A block of seven lithium-ion cells, 148 mm long, 207 mm wide and 6.5 kg, stands in an open metal case in a survey boat; this part closes the case. The datum is the block's centre and the case's underside. The case has walls on the 148 mm sides only, with flanges turned outward at 130 mm height and M4 threads 110 mm apart lengthwise and 238 mm across. Its two ends are open and need a 1 mm insulating sheet inside, with 1 mm of play. Live cable lugs reach 126 mm up. Three leads, up to 8 mm thick, rise 87 mm to starboard, 37 mm fore and aft, and 87 mm to port, 37 mm fore. A 280 g battery manager goes on top, its two M4 screws 107 mm apart lengthwise. Two foam strips, each 12 mm lengthwise, 190 mm across and 22 mm high, are glued under the top, 20 mm fore and aft of the centre, and press on the cells, whose tops are at 109 mm. Everything must lift through a hatch 192 x 300 mm, and the cells must stay put if the boat is turned over. 25 a year.

The case lacks a top and two ends, so one U-shaped sheet supplies all three. I cut it from 2 mm 5052-H32 and fold the ends down. They stand 152 mm apart inside, for the 148 mm cells plus liner and play on each side, and stop 4 mm above the case's underside.

The top runs out sideways to 257 mm and lies on the case's flanges, where four M4 screws hold it. Turned over, the cells rest on the two foam strips, and through these hang on the screws with 6.5 x 9.81 / 4 = 16 N each. The strips are squeezed by 1 mm between top and cells, and carry 64 N on 2 x 12 x 190 mm, which is 14 kPa. They must be of firm closed-cell foam that gives well under 4 mm at that load, or the live lugs meet the metal top. The top's underside is at 130 mm, 4 mm clear of the lugs.

Three 14 mm holes take grommets, so that no lead rubs on a cut edge beside live cells. Two 5.4 mm holes take clinch nuts for the battery manager. At 156 x 257 mm overall the cover passes the hatch. It is anodised.

The model, in CadQuery:

```python
"""Pack cover."""

import cadquery as cq

PACK_SHEET = 2
PACK_HEIGHT = 130
PACK_FLANGE = 22
PACK_SCREW = (55, 119)
GROMMET_HOLE = 14  # passes a 13 mm plug
CELL = (148, 27, 106)
CELL_COUNT = 7
CELL_POST = 55
CELL_PAD_SET = 2
CELL_PITCH, PACK_LINER = CELL[1] + CELL_PAD_SET, 1
END_PLATE = (144, 104, 3)
STACK_PLAY = 1
STACK_HALF = (CELL_PITCH * CELL_COUNT - CELL_PAD_SET) / 2 + END_PLATE[2]
LUG_REACH = 18
PACK_HALF = STACK_HALF + STACK_PLAY
COVER_HALF = CELL[0] / 2 + STACK_PLAY + PACK_LINER
BATTERY_MANAGER = (96, 110, 16)  # a bought box with an ear at each end


def corners(x, y):
    return [(a * x, b * y) for a in (-1, 1) for b in (-1, 1)]


CELL_Y = [(k - (CELL_COUNT - 1) / 2) * CELL_PITCH for k in range(CELL_COUNT)]
LUG_SPOTS = [(way * (CELL_POST - LUG_REACH), way * CELL_Y[-1]) for way in (-1, 1)]
PACK_LEADS = [*LUG_SPOTS, (LUG_SPOTS[0][0], CELL_Y[-1])]
UNIT_BOLTS = [(way * (BATTERY_MANAGER[0] / 2 + 5.5), 0) for way in (-1, 1)]

t = PACK_SHEET
length = 2 * (PACK_HALF + t)


def bent_block(half_width, top, radius):
    """A block from the cover's lower edge to top, rounded along its two long upper edges."""
    return (
        cq.Workplane("XY", origin=(0, 0, 2 * t))
        .box(2 * half_width, length, top - 2 * t, centered=(True, True, False))
        .edges("|Y and >Z")
        .fillet(radius)
    )


# The sheet is bent at one thickness
sheet = bent_block(COVER_HALF + t, PACK_HEIGHT + t, 2 * t).cut(
    bent_block(COVER_HALF, PACK_HEIGHT, t)
)

flange = (
    cq.Workplane("XY", origin=(0, 0, PACK_HEIGHT))
    .rect(CELL[0] - 12, length + 2 * PACK_FLANGE)
    .extrude(t)
    .edges("|Z")
    .fillet(8)
)

cover = sheet.union(flange)
for spots, diameter in (
    (corners(*PACK_SCREW), 4.5),
    (PACK_LEADS, GROMMET_HOLE),
    (UNIT_BOLTS, 5.4),
):
    cover = (
        cover.faces(">Z")
        .workplane(origin=(0, 0, 0))
        .pushPoints(spots)
        .hole(diameter, 5)
    )

result = cover
```
